Welding guns and grippers bolt to this flange at the end of a robot arm, and are changed often. 1,500 are needed each year.

Datum: the gearbox's output face, Z toward the tool; mm.

- Tool side: ISO 9409-1-160 at Z 32, with 100 H7 pilot, 10 H7 pin hole and M10 threads.
- Gearbox side: 60 spigot 6 long, with an O-ring round it; twelve M10 threads on 125, first at 15°; two 12 locating pins on 125, at 0° and 180°.
- The gearbox's input shaft turns in oil. It is 30 across up to Z 14, and the end of the gear shaft inside it, 12 across, reaches Z 18.
- A setting fork finds zero in a 5 hole, 8 deep, in the rim at Z 5, 90° from the pin hole.
- Torque: 1,900 N m peak.
- Static tilting moment at the datum: 790 N m.
- Nothing may stand above the tool face, and no oil may reach it.

Threads that are used again and again under shock want a strong steel, so the flange is turned from 42CrMo4 and left bare.

Twelve M10 screws at 38.4 kN each, with a friction of 0.1 on the 125 mm circle, hold 12 x 38,400 x 0.1 x 0.0625 = 2,880 N m. That exceeds the 1,900 N m peak without the pins, which set the angle. The heads bear at Z 20 and end at Z 30, 2 mm under the tool face. They lie halfway between the tool's threads, so the two rings of holes stay apart.

The rear bore is 20 mm deep and clears the end of the turning shaft by 2 mm. A closed web of 4 mm between it and the tool's pilot keeps the oil from the tool side, and the O-ring on the gearbox's spigot seals in this bore, so that no oil gets to the screw holes. The pilot is 8 mm deep. Eleven M10 threads, 18 mm deep, and the pin hole share the 160 mm circle. Two shallow grooves run round the rim.

CAD program (CadQuery, mm):

```python
"""Tool flange. Z runs toward the tool from the centre of the robot's wrist, so the gearbox's output face lies at Z 208."""

import math
import cadquery as cq


def ring_of(circle, count, first=0):
    angles = [math.radians(first + 360 * k / count) for k in range(count)]
    return [(circle / 2 * math.cos(a), circle / 2 * math.sin(a)) for a in angles]


HAND_LENGTH = 240
EDGE_BREAK = 0.3
SETTING_HOLE = (5, 8)
FLANGE_BACK = 208
FLANGE_D = 200  # ISO 9409-1-160
GROOVE_D, GROOVE_WIDTH = 194, 3.15


def groove(start):
    """(radius, z) along a groove in the rim, with its edges broken."""
    r, end = FLANGE_D / 2, start + GROOVE_WIDTH
    return [
        (r, start - EDGE_BREAK),
        (r - EDGE_BREAK, start),
        (GROOVE_D / 2, start),
        (GROOVE_D / 2, end),
        (r - EDGE_BREAK, end),
        (r, end + EDGE_BREAK),
    ]


def drill(plane, spots, d, depth, tap=0, tap_depth=0):
    """Drilled or tapped holes, with the drill's point, along the plane's normal."""
    thread = [(tap / 2, -0.5), (tap / 2, tap_depth), (d / 2, tap_depth)] if tap else [(d / 2, -0.5)]
    tool = (
        cq.Workplane("XZ")
        .polyline([(0, -0.5), *thread, (d / 2, depth), (0, depth + 0.3 * d)])
        .close()
        .revolve(360, (0, 0), (0, 1))
        .val()
    )
    return cq.Workplane(plane).pushPoints(spots).eachpoint(lambda place: tool.moved(place), True)


section = [
    (0, 228),
    (30, 228),
    (30, FLANGE_BACK + 0.5),
    (30.5, FLANGE_BACK),
    (FLANGE_D / 2 - 1.5, FLANGE_BACK),
    (FLANGE_D / 2, FLANGE_BACK + 1.5),
    *groove(218),
    *groove(228),
    (FLANGE_D / 2, HAND_LENGTH - 1.5),
    (FLANGE_D / 2 - 1.5, HAND_LENGTH),
    (50.5, HAND_LENGTH),
    (50, HAND_LENGTH - 0.5),
    (50, 232),
    (0, 232),
]

back = cq.Plane((0, 0, FLANGE_BACK), (1, 0, 0), (0, 0, 1))
front = cq.Plane((0, 0, HAND_LENGTH), (1, 0, 0), (0, 0, -1))
rim = cq.Plane((0, FLANGE_D / 2, 213), (1, 0, 0), (0, -1, 0))

result = (
    cq.Workplane("XZ")
    .polyline(section)
    .close()
    .revolve(360, (0, 0), (0, 1))
    # M10 screws to the gearbox
    .faces(">Z")
    .workplane(origin=(0, 0, 0))
    .pushPoints(ring_of(125, 12, 15))
    .cboreHole(11, 17, 12)
    # the tool's dowel and M10 screws
    .cut(drill(front, [(80, 0)], 10, 14))
    .cut(drill(front, ring_of(160, 12)[1:], 8.5, 21, 10, 18))
    # dowels to the gearbox
    .cut(drill(back, ring_of(125, 2), 12, 18))
    # setting mark
    .cut(drill(rim, [(0, 0)], *SETTING_HOLE))
)
```
